The user presses this with a thumb, above a door's pull grip, to draw the latch. It rocks on a pin and lifts a steel plate inside.

In mm from the pin's axis, x away from the door, y up:
- Pin diameter 4.
- It passes through a slot 11 wide, open from y -7.5 to 6, in a wall at x 10 to 12. The slot's ends stop it both ways.
- Lift plate: 2 thick, at x -15 to -13, lower edge at y 0 at rest. Raise it 7.6, as straight as possible.
- Return spring, 5 in diameter, pushes up at x 6.5, with its top at y -2.5.
- Reach at most 60 from the pin; fingers hold the grip below.
- Abuse: 150 N anywhere on the thumb's surface.

Outdoors, handled daily, 73,000 presses. 150,000 a year.

The shape is a curved pad on a flat neck, seen and touched, so it is die-cast in zinc and plated. The neck is 10 mm wide in the 11 mm slot. The die parts on its middle plane, and the pin's hole is cored from both sides, 4.1 mm at its narrowest.

Indoors a round nose of 2.5 mm radius sits 14.5 mm from the pin, 10° below level. Swinging 30.6°, it rises 14.5 x (sin 10° + sin 20.6°) = 7.6 mm but shifts only 0.9 mm sideways, so it stays under the 2 mm plate.

Outside, the neck cranks upward through the slot to a pad 30 mm wide that ends 48 mm from the pin. The weak place is where the pad leaves the neck, at x 20. With 150 N at the very tip, 150 x 28 / 28 = about 150 MPa, which zinc bears. A level step under the neck at y -2.5 takes the return spring.

The model, in FreeCAD:

```python
"""Thumbpiece. About its pivot; x points away from the door, y up."""

from math import atan2, cos, degrees, dist, pi, radians, sin, sqrt, tan
import FreeCAD as App
import Part
from FreeCAD import Vector

DRAFT = 1
NECK_W = 10
NOSE_REACH = 14.5
NOSE_DIP = 10
NOSE_R = 2.5
NECK = [(-14.3, -0.6), (-14.3, -4.6), (0, -4), (3.6, -2.5), (9.2, -2.5), (12.4, -1.35), (17, 3), (21.5, 8.5), (20, 11.5), (12, 5.95), (2, 3), (-3, 2.8), (-11.5, -0.6)]
THUMB_PAD = [(16, 5.8, 4, 2.6), (21, 9.8, 7.5, 2.8), (27, 12.2, 12.5, 2.5), (34, 13, 15, 2.4), (41, 12, 13.5, 2.3), (45.5, 10.4, 9, 2.1), (47.5, 9.4, 4.5, 1.5), (48, 9.1, 1.5, 0.6)]  # out, up, half width, half thickness


def radial(r, angle):
    return Vector(r * cos(radians(angle)), r * sin(radians(angle)), 0)


def boss(d, root, end, draft=DRAFT):
    """A boss or cored hole, d across at its end and wider toward its root."""
    high = abs(end - root)
    return Part.makeCone(d / 2 + high * tan(radians(draft)), d / 2, high, Vector(0, 0, root), Vector(0, 0, end - root))


def oval(origin, way, across, wide, thick):
    """An elliptical section square to way; wide lies along across."""
    up = way.cross(across)
    points = [origin + across * (wide * cos(k * pi / 6)) + up * (thick * sin(k * pi / 6)) for k in range(12)]
    curve = Part.BSplineCurve()
    curve.interpolate(Points=points, PeriodicFlag=True, Parameters=[float(k) for k in range(13)])
    return Part.Wire([curve.toShape()])


def evened(rows, count):
    """Rows at even steps, on smooth curves through the given ones."""
    steps = [dist(a, b) for a, b in zip(rows, rows[1:])]
    rates = [[(v - u) / h for u, v in zip(a, b)] for a, b, h in zip(rows, rows[1:], steps)]
    slopes = [rates[0], *([2 * p * q / (p + q) if p * q > 0 else 0 for p, q in zip(a, b)] for a, b in zip(rates, rates[1:])), rates[-1]]
    for i in range(count):
        s, k = i * sum(steps) / (count - 1), 0
        while k < len(steps) - 1 and s > steps[k]:
            s, k = s - steps[k], k + 1
        t, h = s / steps[k], steps[k]
        yield [a + (b - a) * t * t * (3 - 2 * t) + h * t * (1 - t) * (p * (1 - t) - q * t) for a, b, p, q in zip(rows[k], rows[k + 1], slopes[k], slopes[k + 1])]


def leaving(centre, r, a, b):
    """Where the line from a, inside a circle, to b leaves the circle."""
    way = (b - a).normalize()
    arm = a - centre
    along = arm.dot(way)
    return a + way * (sqrt(along * along + r * r - arm.dot(arm)) - along)


def conical(foot, top, end, centre):
    """The line from foot to top, swept anticlockwise about centre until top meets end."""
    a, b = top - centre, end - centre
    angle = (atan2(b.y, b.x) - atan2(a.y, a.x)) % (2 * pi)
    return Part.makeLine(foot, top).revolve(centre, Vector(0, 0, 1), degrees(angle))


def drafted(outline, high, draft=DRAFT):
    """Side and end faces over an anticlockwise outline of (start, arc centre or None)."""
    inset = high * tan(radians(draft))
    up = Vector(0, 0, 1)
    starts = [p for p, centre in outline]
    ends = starts[1:] + starts[:1]

    inward = []
    for (a, centre), b in zip(outline, ends):
        if centre is None:
            inward.append([up.cross(b - a).normalize()] * 2)
        else:
            inward.append([(centre - a).normalize(), (centre - b).normalize()])

    # inner corners open into small cones, outer corners stay sharp
    tops = []
    sides = []
    for i, p in enumerate(starts):
        u, v = inward[i - 1][1], inward[i][0]
        lifted = p + up * high
        if u.cross(v).z < 0:
            tops.append((lifted + u * inset, lifted + v * inset))
        else:
            corner = lifted + (u + v) * (inset / (1 + u.dot(v)))
            tops.append((corner, corner))

    for i, (a, centre) in enumerate(outline):
        b = ends[i]
        before, start = tops[i]
        end = tops[(i + 1) % len(tops)][0]
        if inward[i - 1][1].cross(inward[i][0]).z < 0:
            sides.append(conical(a, start, before, a))
        if centre is None:
            sides.append(Part.Face(Part.makePolygon([a, b, end, start, a])))
        else:
            sides.append(conical(a, start, end, centre))

    rim = [e for f in sides for e in f.Edges if all(v.Z > high / 2 for v in e.Vertexes)]
    return sides + [Part.Face(Part.Wire(rim))]


NOSE = radial(NOSE_REACH, 180 + NOSE_DIP)
PIVOT = Vector(0, 0, 0)
PIVOT_R = 4.5

n = [Vector(x, y, 0) for x, y in NECK]
side = [
    (leaving(NOSE, NOSE_R, n[0], n[12]), NOSE),
    (leaving(NOSE, NOSE_R, n[1], n[2]), None),
    (leaving(PIVOT, PIVOT_R, n[2], n[1]), PIVOT),
    (leaving(PIVOT, PIVOT_R, n[3], n[4]), None),
    *((p, None) for p in n[4:10]),
    (leaving(PIVOT, PIVOT_R, n[10], n[9]), PIVOT),
    (leaving(PIVOT, PIVOT_R, n[11], n[12]), None),
    (n[12], None),
]
half = drafted(side, NECK_W / 2)
shell = Part.makeShell(half + [f.mirror(Vector(0, 0, 0), Vector(0, 0, 1)) for f in half])
shell.sewShape()
neck = Part.makeSolid(shell)

pad = Part.makeLoft([oval(Vector(x, y, 0), Vector(1, 0, 0), Vector(0, 0, 1), wide, thick) for x, y, wide, thick in evened(THUMB_PAD, 20)], True, False, False, 8)

result = neck.fuse(pad).removeSplitter()
for k in (1, -1):
    result = result.cut(boss(4.1, k * NECK_W / 2, 0, 0.6))

Part.show(result)
```
